- Seals a plastic cable outlet on the cast cover of a servo motor, to IP54.
- Cover: a ledge 1.2 mm wide and 1.4 mm deep, sunk round an opening. x runs back from the seat's front edge.
- The ledge's outer wall runs from x 1.1 to 13.3 at 10.4 mm either side of the middle, then to x 21.9 at 5.2 mm. Corner radii: 2.2 at the wide part, 2.8 in the step, 3.2 at the rear. The ledge's inner side is open.
- Outlet: a flat rim that comes down on the seat, metal to plastic.
- Only two M2.5 screws hold the outlet, at x 16.3. Its front edge is 16 mm ahead of them and must not lift.
- Oil mist, up to about 100 °C.
- One a motor, 20,000 a year.

The outlet's free front edge decides this seal. A wide flat gasket would push it up, so I use a narrow, tall bead: 1.2 mm wide and 1.8 mm high. In the 1.4 mm ledge it is squeezed 0.4 mm, or 22%. I expect about 45 N in all and 0.13 mm of lift at the nose, which the squeeze covers; both are to be tested.

The bead follows the ledge's outer wall, which keeps it in place while the outlet is lowered. Rubber keeps its volume, and here it can bulge toward the open inner side.

The material is nitrile, for the oil, at 50 Shore A. The 45 N rests on that hardness: the common 70 Shore A would press with about 100 N and lift the nose more than twice as far. A web of 1.2 mm is too narrow to cut cleanly with a steel rule, so the ring is pressed in a mould that parts at one flat face.

The part in OpenSCAD (millimetres):

```openscad
// Outlet gasket. A narrow, tall bead, which is soft enough not to lift the outlet's nose.

$fn = 96;
eps = 0.01;

OUTLET_L = 23;
OUTLET_W = 23;
OUTLET_SCREW_AT = 16.3;
OUTLET_SCREW_Y = 8.2;
PEDESTAL_RIM = 2.3;
PEDESTAL_BOSS_R = 4.2;
BEAD_W = 1.2;
BEAD_H = 1.8;

// Points of a quarter circle around (x, y).
function quarter(x, y, radius, from, to) =
    let (steps = $fn / 4)
    [for (i = [0 : steps])
        let (a = from + (to - from) * i / steps)
        [x + radius * cos(a), y + radius * sin(a)]];

// Points above the x axis, and their mirror images.
function both_sides(points) = concat(
    points,
    [for (i = [len(points) - 1 : -1 : 0]) [points[i][0], -points[i][1]]]
);

// The way for the encoder lead through the pedestal; it runs on between the two screws.
module opening(wider = 0) {
    rim = PEDESTAL_RIM - wider;
    boss = PEDESTAL_BOSS_R - wider;
    wide = OUTLET_W / 2 - rim;
    narrow = OUTLET_SCREW_Y - boss;
    end = OUTLET_SCREW_AT - boss;

    corner_r = 1 + wider;
    inner_r = 4 - wider;
    nose_r = 2 + wider;

    polygon(both_sides(concat(
        quarter(rim + corner_r, wide - corner_r, corner_r, 180, 90),
        quarter(end - corner_r, wide - corner_r, corner_r, 90, 0),
        quarter(end + inner_r, narrow + inner_r, inner_r, 180, 270),
        quarter(OUTLET_L - rim - nose_r, narrow - nose_r, nose_r, 90, 0)
    )));
}

module gasket() {
    difference() {
        linear_extrude(BEAD_H)
            opening(BEAD_W);
        translate([0, 0, -eps])
            linear_extrude(BEAD_H + 2 * eps)
                opening();
    }
}

gasket();
```
